The right-hand bay at the front of a machine's cabinet needs a door, hinged at its right edge and flush with the frame; 40 a year. From the bay's middle, 341 mm above the floor, the posts stand at ±270 mm, the rail below at 201 mm down and a fascia above at 203 mm up. Two hinges lie outside, 146 mm down and 106 mm up, with pins at 268.5 mm and M5 holes 24 mm in from the pin, 26 mm apart. The latch has M4 screws 88 mm apart and an 18.6 mm lock barrel 24 mm below its middle; its tongue lies 16.5 mm behind the door's face, reaches 68 mm from the barrel and must catch in the slot in the left post's side, which is 8.2 mm wide and starts 15.9 mm behind the frame's front. A magnetic catch on the lower rail has its face 12 mm behind the frame's front. An M4 earth strap joins the door inside.

The magnet calls for steel, so the door is 1.21 mm DC01, laser-cut, folded and powder coated. Flanges on all four sides stiffen it. They are 12 mm deep, so the lower one just meets the magnet. The corners are relieved, which lets all four folds be made without tearing.

At 534 × 398 mm it leaves 3 mm at each post, 2 mm below and 4 mm above.

The hinge holes lie at x = 244.5 mm, 24 mm in from the pins. The lock's 19 mm hole is 58 mm from the left edge. With the 3 mm gap, the tongue then reaches 7 mm into the post's slot.

The earth stud's 4 mm hole sits between the lower hinge's screws, near the pin, where the strap moves least as the door swings.

The model, in CadQuery:

```python
"""Right door."""

import cadquery as cq

THIN = 1.21
CORNER_RELIEF = 0.8
LENGTH = 1800
PROFILE, CORNER = 40, 50
LONG_RAIL = LENGTH - 2 * CORNER
BAY = (LONG_RAIL - 2 * PROFILE) / 3
DOOR_GAP, DOOR_LOW, DOOR_TOP, DOOR_DEPTH = 3, 142, 540, 12
DOOR_WIDTH, DOOR_HEIGHT, DOOR_MID = BAY - 2 * DOOR_GAP, DOOR_TOP - DOOR_LOW, (DOOR_LOW + DOOR_TOP) / 2
HINGE_Z = (195, 447)
HINGE_SCREW = 13
LEAF_HOLE = 24
LATCH_Z, LATCH_IN, LATCH_SCREW, LOCK_DROP = 320, 58, 44, 24
CLEARANCE = {4: 4.5, 5: 5.5}
STUD_HOLE = 4
BOTH = (-1, 1)


def channel(width, length, depth, t):
    """Sheet along Y with both edges folded up, at an inner radius of one thickness."""
    outside = (
        cq.Workplane("XY")
        .box(width, length, depth, centered=(True, True, False))
        .edges("|Y and <Z")
        .fillet(2 * t)
    )
    inside = (
        cq.Workplane("XY", origin=(0, 0, t))
        .box(width - 2 * t, length, depth, centered=(True, True, False))
        .edges("|Y and <Z")
        .fillet(t)
    )
    return outside.cut(inside)


def pan(width, height, depth, t):
    """A tray with four flanges and relieved corners; its outside lies on z = 0."""
    relief = 2 * t + CORNER_RELIEF
    sides = channel(width, height - 2 * relief, depth, t)
    ends = channel(height, width - 2 * relief, depth, t).rotate((0, 0, 0), (0, 0, 1), 90)
    return sides.union(ends)


def door(side):
    """A door that is hung at its left (-1) or right (1) edge; y points down."""
    hinge_x, latch_x = side * ((BAY - DOOR_GAP) / 2 - LEAF_HOLE), -side * (DOOR_WIDTH / 2 - LATCH_IN)
    latch_y = DOOR_MID - LATCH_Z
    return (
        pan(DOOR_WIDTH, DOOR_HEIGHT, DOOR_DEPTH, THIN)
        # hinge screws
        .pushPoints([(hinge_x, DOOR_MID - z + s * HINGE_SCREW) for z in HINGE_Z for s in BOTH])
        .circle(CLEARANCE[5] / 2)
        .cutBlind(THIN)
        # latch screws
        .pushPoints([(latch_x, latch_y + s * LATCH_SCREW) for s in BOTH])
        .circle(CLEARANCE[4] / 2)
        .cutBlind(THIN)
        # the lock's hole
        .pushPoints([(latch_x, latch_y + LOCK_DROP)])
        .circle(19 / 2)
        .cutBlind(THIN)
        # the earth stud, under the lower hinge
        .pushPoints([(hinge_x, DOOR_MID - HINGE_Z[0])])
        .circle(STUD_HOLE / 2)
        .cutBlind(THIN)
    )


result = door(1)
```
